A removable cover closes the top of a drone's body and carries its satellite antennas and compass puck. Datum: x = 0 on the centre line, y aft, z above the floor, in mm.

- Body opening: 128 wide, y −292 to 190. The deck round it is crowned to a 500 radius; mid-line heights are 312 at y −275, 333 at −130, 321 at 85 and 318 at 170.
- Seal on the deck: 5 wide, 2.8 high when squeezed.
- Threaded inserts: x ±70, y −262, −70 and 147, M2.5.
- Antenna feet: 15.4 spigots at y −274 and 156.
- Puck: 64 across, level, centred at y −8; M3 screws 14 ahead and behind, lead in the middle. The lead needs room up to z 342 beneath it.
- Outdoors, sun and rain, −10 to 40 °C. It helps the body resist twist.
- 120 needed yearly.

One thin shell has to follow a crowned deck and still offer the puck a level seat. I form it from 1.6 mm ASA, which stands sun and rain, over a single tool; at 120 a year that is the cheapest way to a smooth double curve.

The sheet overlaps the opening by 15 mm all round, enough for the seal and for screws inside it. Its underside runs 2.8 mm above the deck, so the seal is squeezed evenly. There is no skirt, so the router trims the edge in one pass.

In the middle the lid rises to a flat at z 356, about 27 mm above the surface on either side of it. That levels the puck and leaves room for its lead to bend. The flanks spread the rise over 44 mm each side, so the sheet draws without undercuts.

Antenna holes are 16 mm and the puck's lead hole is 10 mm. The six fixing holes are 3 mm and square to the local surface.

The model, in build123d:

```python
"""Lid."""

import functools
import math
from build123d import *

DECK_LINE = [(-340, 292), (-305, 304), (-275, 312), (-235, 321), (-180, 329), (-130, 333), (-90, 333), (-10, 329), (85, 321), (170, 318), (240, 316)]  # y, height in the middle
DECK_CROWN = 500  # radius across the deck
CLEAR_M3 = 3.4
LID_PLAN = [(0, -309, 24), (79, -276, 14), (79, 174, 14), (0, 214, 70)]
LID_T = 1.6
SEAL_T = 2.8
LID_SCREWS = [(s * 70, y) for y in (-262, -70, 147) for s in (1, -1)]
HUMP = [(-340, 0), (-165, 0), (-125, 0.1), (-85, 0.48), (-36, 1), (34, 1), (70, 0.66), (102, 0.14), (128, 0), (240, 0)]  # y, share of the full height
HUMP_TOP, HUMP_FOOT, HUMP_Z = 22, 66, 356
PUCK_Y = -8
PUCK_SCREWS = (-14, 14)
ANTENNAS = {"front": (-274, 324), "rear": (156, 337)}  # y, top of the foot
FOOT_HOLE = 16


def smooth(rows, x, k=1):
    """Column k of a table at x, on a curve that passes through the rows and never overshoots them."""
    rates = [(b[k] - a[k]) / (b[0] - a[0]) for a, b in zip(rows, rows[1:])]
    slopes = [rates[0], *(2 * p * q / (p + q) if p * q > 0 else 0 for p, q in zip(rates, rates[1:])), rates[-1]]
    i = min(max(sum(r[0] <= x for r in rows) - 1, 0), len(rows) - 2)
    h = rows[i + 1][0] - rows[i][0]
    t = (x - rows[i][0]) / h
    return (1 + 2 * t) * (1 - t) ** 2 * rows[i][k] + t * (1 - t) ** 2 * h * slopes[i] + t * t * (3 - 2 * t) * rows[i + 1][k] + t * t * (t - 1) * h * slopes[i + 1]


def steps(a, b, n):
    return [a + (b - a) * i / n for i in range(n + 1)]


def both_sides(half):
    return list(half) + [(-x, y, r) for x, y, r in half[::-1] if x]


def rounded(corners, z=0.0, inset=0.0):
    """A closed outline through (x, y, radius), anticlockwise, with each corner rounded; inset shrinks it all round."""
    edges, ends = [], []
    for (ax, ay, _), (bx, by, r), (cx, cy, _) in zip(corners[-1:] + corners[:-1], corners, corners[1:] + corners[:1]):
        b = Vector(bx, by, z)
        p, q = (Vector(ax, ay, z) - b).normalized(), (Vector(cx, cy, z) - b).normalized()
        half, way, mid = math.acos(p.dot(q)) / 2, 1 if q.cross(p).Z > 0 else -1, (p + q).normalized()
        b += mid * (way * inset / math.sin(half))
        r = max(r - way * inset, 0.5) if r else 0
        ends.append((b + p * (r / math.tan(half)), b + mid * (r / math.sin(half) - r), b + q * (r / math.tan(half)), r))
    for (a, m, b, r), after in zip(ends, ends[1:] + ends[:1]):
        edges += ([Edge.make_three_point_arc(a, m, b)] if r else []) + [Edge.make_line(b, after[0])]
    return Wire(edges)


def prism(corners, z0, z1, inset=0.0):
    return Solid.extrude(Face(rounded(corners, z0, inset)), (0, 0, z1 - z0))


def post(x, y, z0, z1, d):
    return Solid.make_cylinder(d / 2, z1 - z0, Plane((x, y, z0)))


def deck_z(x, y):
    return smooth(DECK_LINE, y) - x * x / (2 * DECK_CROWN)


def lid_z(x, y):
    """The lid's top: it follows the deck, and rises to a flat hump under the puck."""
    t = min(max((HUMP_FOOT - abs(x)) / (HUMP_FOOT - HUMP_TOP), 0), 1)
    low = deck_z(x, y) + SEAL_T + LID_T
    return low + (HUMP_Z - low) * smooth(HUMP, y) * t * t * (3 - 2 * t)


def on_lid(x, y):
    """A place on the lid's top, square to it."""
    return Location(Plane((x, y, lid_z(x, y)), z_dir=(deck_z(x - 1, y) - deck_z(x + 1, y), deck_z(x, y - 1) - deck_z(x, y + 1), 2)))


@functools.cache
def under(height, lift, half=140, across_by=4, along_by=20):
    """All that lies under the surface height(x, y) + lift."""
    wires = []
    for y in steps(DECK_LINE[0][0], DECK_LINE[-1][0], along_by):
        top = [Vector(x, y, height(x, y) + lift) for x in steps(-half, half, across_by)]
        box = [top[-1], Vector(half, y, 200), Vector(-half, y, 200), top[0]]
        wires.append(Wire([Edge.make_spline(top, parameters=list(range(across_by + 1))), *(Edge.make_line(a, b) for a, b in zip(box, box[1:]))]))
    return Solid.make_loft(wires)


def under_lid(lift):
    return under(lid_z, lift, 88, 32, 40)


def lid_inside_z(x, y):
    return lid_z(x, y) - LID_T * math.hypot(1, lid_z(x + 0.5, y) - lid_z(x - 0.5, y), lid_z(x, y + 0.5) - lid_z(x, y - 0.5))


def inside_lid():
    return under(lid_inside_z, 0, 88, 32, 40)


def lid_holes():
    """Upright holes of the lid: x, y, diameter."""
    return [(0, y, FOOT_HOLE) for y, _ in ANTENNAS.values()] + [(0, PUCK_Y, 10)] + [(0, PUCK_Y + s, CLEAR_M3) for s in PUCK_SCREWS]


with BuildPart() as lid:
    add(prism(both_sides(LID_PLAN), 250, 380))
    add(under_lid(0), mode=Mode.INTERSECT)
    add(inside_lid(), mode=Mode.SUBTRACT)
    add([post(x, y, 250, 380, d) for x, y, d in lid_holes()] + [on_lid(x, y) * post(0, 0, -4, 2, 3) for x, y in LID_SCREWS], mode=Mode.SUBTRACT)

result = lid.part
```
